- Face of the control panel on a robotic mower's deck: it carries the print and finishes the surface round keys and display.
- Datum: the panel's centre; x forward.
- Recess in the deck: 70.8 mm along x, 80.8 mm across, corners 16.4 mm, 0.5 mm deep.
- Rubber key pad: 16 × 62 mm, corners 7 mm, centred at x −20 mm. It sinks when pressed, and must not rub.
- Clear lens: 31 × 60 mm, corners 6 mm, centred at x +10 mm, flush with the recess's floor. The digits behind it take 19 × 50.3 mm.
- Sun, rain, fingers, clippings.
- 60,000 a year.

A flat printed face with two openings is a job for film on a steel-rule die. PET takes print and adhesive well. Plain PET yellows and turns brittle in the sun, so this must be a clear UV-stabilised outdoor grade, printed on its back, where rain and fingers don't reach the ink. At 0.5 mm, adhesive included, it fills the recess, so clippings find no edge to lift.

The outline is 70 × 80 mm with 16 mm corners, 0.4 mm inside the recess all round. The opening for the keys is 16.6 × 62.6 mm, which leaves 0.3 mm on each side, so the pad sinks without rubbing if the film is centred on it. The recess alone doesn't see to that: it lets the film lie 0.4 mm off, against the pad. So the film is laid round a plug that stands in the deck's opening for the keys, before the pad goes in.

The window is 27 × 56 mm. That shows all the digits, yet the film laps the lens by 2 mm all round, hides its edge and helps to hold it down. About 8 mm of film remains between the two openings, wide enough to stick well.

The part in build123d (millimetres):

```python
"""Overlay."""

from build123d import *

PANEL_X, PANEL_L, PANEL_W, PANEL_R = 176, 70, 80, 16
KEYS_X = 156
KEYS_L = 16
KEYS_W = 62
WINDOW_X, WINDOW_L, WINDOW_W = 186, 27, 56
FILM_T = 0.5

with BuildPart() as film:
    with BuildSketch():
        RectangleRounded(PANEL_L, PANEL_W, PANEL_R)
        with Locations((KEYS_X - PANEL_X, 0)):
            RectangleRounded(KEYS_L + 0.6, KEYS_W + 0.6, 7.3, mode=Mode.SUBTRACT)
        with Locations((WINDOW_X - PANEL_X, 0)):
            RectangleRounded(WINDOW_L, WINDOW_W, 4, mode=Mode.SUBTRACT)
    extrude(amount=FILM_T)

result = film.part
```
